This part closes the front of a server network card, fixes it to the chassis and carries its handle. Datum: centre of the board's front edge, upper face (x right, y back, z up; mm).

- Board 1.57 thick, M2 nuts at x = ±31.8, y = 5.8, screws from below. Rails need the board's edges beyond x = ±36.
- Port tubes at x = ±14.85, 14.5 wide, z = 0.25 to 9.7, with 0.5 round them for springs; a latch below each swings to z = -0.6.
- Chassis face at y = -3.8; captive screw at x = 42.5, z = 2.7, shank 5.4, flared to 6.1.
- Handle at x = -32.2: M2 screw at z = 3, 2.5 peg at z = 8. Pull 100 N at z = 4.8; movement 1 at most.
- Contact strips grip the rear edges at y = 11; their 4.35 hooks catch at y = 3.9, pitch 9.6, seven above, four below. Side fingers take 2.4 rivets at y = 7.7, z = 5.4.
- Vents 3 at most.
- 20,000 yearly.

Stiffness at low cost points to pressed steel: S355, 0.8 mm thick, from a progressive die, then tumbled and nickel plated. Every bend has a 0.65 mm inside radius.

The section is a channel from z = -3 to 11.7, with flanges back to y = 11. Short side walls end at x = ±35.7, clear of the rails. Two dimples rise 0.63 mm from the lower flange to seat the board, and the screw heads sink into them from below.

Each port window is 15.5 mm wide. Its top would fall 0.05 mm below the start of the upper bend, so the roof there is parted and raised into a hood with its own lip. A notch under each window frees the latch.

The ear steps 2 mm forward to meet the chassis, and its hole is countersunk for the flare. Slots 4.9 mm wide take the strip hooks. There are 18 vents of 2.1 mm.

I estimate 0.7 mm of movement at 100 N, with slight yielding at the left dimple. Both need a test.

The part in FreeCAD (millimetres):

```python
"""Faceplate."""

import FreeCAD as App
import Part
from FreeCAD import Vector
from math import cos, radians, sin, tan

BOARD_T = 1.57
NUT_X = 31.8
NUT_Y = 5.8
PORT_X = 14.85
CAGE_W = 14
CAGE_T = 0.25
CAGE_BOTTOM = 0.25
FINGER_RISE = 0.5
T, R = 0.8, 0.65
FRONT, REAR, TOP, BOTTOM = -2.6, 11, 11.7, -3
FACE_X, ROOF_X, SIDE_X, SKIRT_X, WING_TOP = 35.2, 33.7, 35.7, 35.4, 9.9
SIDE_FRONT, SIDE_BOTTOM, SIDE_CHAMFER, SKIRT_FRONT, SKIRT_BOTTOM = 4.4, 0.6, 1.2, -1, 8.6
VENT_D, VENT_PITCH, VENT_Z, VENT_RISE = 2.1, 4.1, 4.35, 4
VENTS = [(x, VENT_Z + VENT_RISE * row) for x in (-25.5, -VENT_PITCH, 0, VENT_PITCH, 25.5, 25.5 + VENT_PITCH) for row in (-1, 0, 1)]
WINDOW_W, WINDOW_BOTTOM = CAGE_W + 2 * (CAGE_T + FINGER_RISE), CAGE_BOTTOM - FINGER_RISE
HOOD_W, HOOD_ROOT, HOOD_KNEE, HOOD_RISE = WINDOW_W - 2 * T, 0.4, -0.15, radians(18)
HOOD_LIP = 1.78  # the top bend runs on through the hoods and turns their lips down
LATCH_NOTCH_W, LATCH_NOTCH_Z = 7, -0.7
EAR_FRONT, EAR_END, EAR_H, EAR_R, EAR_SLOPE = -4.6, 47.6, 11.2, 4.8, (38.5, 40.1)
SCREW_X, SCREW_Z, EAR_HOLE, EAR_SINK = 42.5, 2.7, 5.45, 6.1
DIMPLE_D, DIMPLE_H, M2_HOLE = 4.2, -BOARD_T - BOTTOM - T, 2.3
RIVET_Y = 7.7
RIVET_Z = 5.4
RIVET_HOLE = 2.5
RIVET_HEAD = 3.6
STRIP_PITCH = 4.8
TOP_HOOKS = 7
BOTTOM_HOOKS = 4
SLOT_W, SLOT_YS = 4.9, (1.8, 3.9)
TAB_X = -32.2
TAB_Z = 4.8
TAB_SCREW_Z = -1.8
TAB_PEG_Z = 3.2
TAB_PEG_D = 2.5
FRONT_MID, TOP_MID, BOTTOM_MID = FRONT + T / 2, TOP - T / 2, BOTTOM + T / 2
CHANNEL_LINE = [(REAR, BOTTOM_MID), (FRONT_MID, BOTTOM_MID, R), (FRONT_MID, TOP_MID, R), (REAR, TOP_MID)]
SIDE_LINE = [(ROOF_X, TOP_MID), (SIDE_X - T / 2, TOP_MID, R), (SIDE_X - T / 2, SIDE_BOTTOM)]
SKIRT_LINE = [(ROOF_X, TOP_MID), (SKIRT_X - T / 2, TOP_MID, R), (SKIRT_X - T / 2, SKIRT_BOTTOM)]
HOOD_Y, HOOD_Z = HOOD_KNEE - (HOOD_KNEE - FRONT_MID) * cos(HOOD_RISE), TOP_MID + (HOOD_KNEE - FRONT_MID) * sin(HOOD_RISE)
HOOD_LINE = [(HOOD_ROOT, TOP_MID), (HOOD_KNEE, TOP_MID, R), (HOOD_Y, HOOD_Z, R), (HOOD_Y - HOOD_LIP * sin(HOOD_RISE), HOOD_Z - HOOD_LIP * cos(HOOD_RISE))]
EAR_LINE = [(FACE_X, FRONT_MID), (36.7, FRONT_MID, R), (37.85, EAR_FRONT + T / 2, R), (EAR_END, EAR_FRONT + T / 2)]


def rounded(placement, corners):
    """A closed outline; a third number rounds that corner (not the first)."""
    first = Vector(*corners[0][:2])
    last = first
    edges = []
    for before, corner, after in zip(corners, corners[1:], corners[2:] + corners[:1]):
        point = Vector(*corner[:2])
        if len(corner) == 2:
            edges.append(Part.LineSegment(last, point).toShape())
            last = point
            continue
        radius = corner[2]
        back = (Vector(*before[:2]) - point).normalize()
        ahead = (Vector(*after[:2]) - point).normalize()
        half = back.getAngle(ahead) / 2
        start = point + back * (radius / tan(half))
        middle = point + (back + ahead).normalize() * (radius / sin(half) - radius)
        end = point + ahead * (radius / tan(half))
        edges.append(Part.LineSegment(last, start).toShape())
        edges.append(Part.Arc(start, middle, end).toShape())
        last = end
    edges.append(Part.LineSegment(last, first).toShape())
    face = Part.Face(Part.Wire(edges))
    face.Placement = placement
    return face


def bent(placement, line, t):
    """Sheet of thickness t seen edge-on."""
    points = [Vector(*p[:2]) for p in line]
    runs = [(b - a).normalize() for a, b in zip(points, points[1:])]
    left, right = [], []
    for side, corners in ((1, left), (-1, right)):
        for p, run, following in zip(line, runs[:1] + runs, runs + runs[-1:]):
            shift = side * t / 2 / (1 + run.dot(following))
            turn = run.x * following.y - run.y * following.x
            radius = [r if side * turn > 0 else r + t for r in p[2:]]  # inside or outside of the bend
            corners.append((p[0] - (run.y + following.y) * shift, p[1] + (run.x + following.x) * shift, *radius))
    return rounded(placement, left + right[::-1])


def across(y):
    """An upright plane at depth y; its normal points to the front."""
    return App.Placement(Vector(0, y, 0), App.Rotation(Vector(1, 0, 0), 90))


def sideways(x):
    """An upright plane at x; its normal points to the right."""
    return App.Placement(Vector(x, 0, 0), App.Rotation(Vector(1, 1, 1), 120))


def block(xs, ys, zs):
    size = [b - a for a, b in (xs, ys, zs)]
    return Part.makeBox(*size, Vector(xs[0], ys[0], zs[0]))


def spread(middle, width):
    return middle - width / 2, middle + width / 2


def pair(shape):
    """The shape and its mirror image on the other half."""
    return [shape, shape.mirror(Vector(0, 0, 0), Vector(1, 0, 0))]


def sunk_hole(d, head, point, direction):
    """A hole through the sheet, with a 90 degree countersink at point."""
    bore = Part.makeCylinder(d / 2, T, point, direction)
    return bore.fuse(Part.makeCone(head / 2, d / 2, (head - d) / 2, point, direction))


def ear_outline():
    low, high = spread(SCREW_Z, EAR_H)
    relief = BOTTOM + R + 1.5 * T
    return [(FACE_X, relief), (FACE_X + T, relief), (FACE_X + T, low), (EAR_END, low, EAR_R), (EAR_END, high, EAR_R),
            (EAR_SLOPE[1], high, 1), (EAR_SLOPE[0], WING_TOP), (FACE_X, WING_TOP)]


# joggled forward to lie on the chassis
ear = bent(App.Placement(Vector(0, 0, -TOP), App.Rotation()), EAR_LINE, T).extrude(Vector(0, 0, 2 * TOP))
ear = ear.common(rounded(across(0), ear_outline()).extrude(Vector(0, 2 * EAR_FRONT, 0)))
ear = ear.cut(sunk_hole(EAR_HOLE, EAR_SINK, Vector(SCREW_X, EAR_FRONT + T, SCREW_Z), Vector(0, -1, 0)))

# the channel, with its sides and skirts
side = bent(across(REAR), SIDE_LINE, T).extrude(Vector(0, SIDE_FRONT - REAR, 0))
corner = Vector(SIDE_X - T / 2, REAR, SIDE_BOTTOM)
edge = min(side.Edges, key=lambda e: e.CenterOfMass.distanceToPoint(corner))
side = side.makeChamfer(SIDE_CHAMFER, [edge])
side = side.cut(sunk_hole(RIVET_HOLE, RIVET_HEAD, Vector(SIDE_X, RIVET_Y, RIVET_Z), Vector(-1, 0, 0)))
skirt = bent(across(SIDE_FRONT - T), SKIRT_LINE, T).extrude(Vector(0, SKIRT_FRONT - SIDE_FRONT + T, 0))

plate = bent(sideways(-FACE_X), CHANNEL_LINE, T).extrude(Vector(2 * FACE_X, 0, 0))
plate = plate.cut(pair(block((ROOF_X, FACE_X), (FRONT, REAR), (WING_TOP, TOP))))
plate = plate.fuse(pair(side) + pair(skirt))

# raised hood over the port
hood = bent(sideways(PORT_X - HOOD_W / 2), HOOD_LINE, T).extrude(Vector(HOOD_W, 0, 0))
window = block(spread(PORT_X, WINDOW_W), (FRONT, HOOD_ROOT), (WINDOW_BOTTOM, TOP))
notch = block(spread(PORT_X, LATCH_NOTCH_W), (FRONT, 0), (LATCH_NOTCH_Z, 0))
plate = plate.cut(pair(window)).cut(pair(notch)).fuse(pair(hood))

# dimple: the board's seat, and room for the screw's head
seat, recess = (
    Part.makeCone(DIMPLE_D / 2 + DIMPLE_H, DIMPLE_D / 2, DIMPLE_H, Vector(NUT_X, NUT_Y, z))
    for z in (BOTTOM + T, BOTTOM)
)
screw_hole = Part.makeCylinder(M2_HOLE / 2, T, Vector(NUT_X, NUT_Y, -BOARD_T), Vector(0, 0, -1))
plate = plate.fuse(pair(seat)).cut(pair(recess)).cut(pair(screw_hole))

plate = plate.fuse(ear).removeSplitter()

holes = []
for hooks, z in ((TOP_HOOKS, TOP), (BOTTOM_HOOKS, BOTTOM + T)):
    for i in range(hooks):
        x = 2 * STRIP_PITCH * (i - (hooks - 1) / 2)
        holes.append(block(spread(x, SLOT_W), SLOT_YS, (z - T, z)))

for x, z in VENTS:
    holes.append(Part.makeCylinder(VENT_D / 2, T, Vector(x, FRONT, z), Vector(0, 1, 0)))
for z, d in ((TAB_SCREW_Z, M2_HOLE), (TAB_PEG_Z, TAB_PEG_D + 0.2)):
    holes.append(Part.makeCylinder(d / 2, T, Vector(TAB_X, FRONT, TAB_Z + z), Vector(0, 1, 0)))

result = plate.cut(holes)
Part.show(result)
```
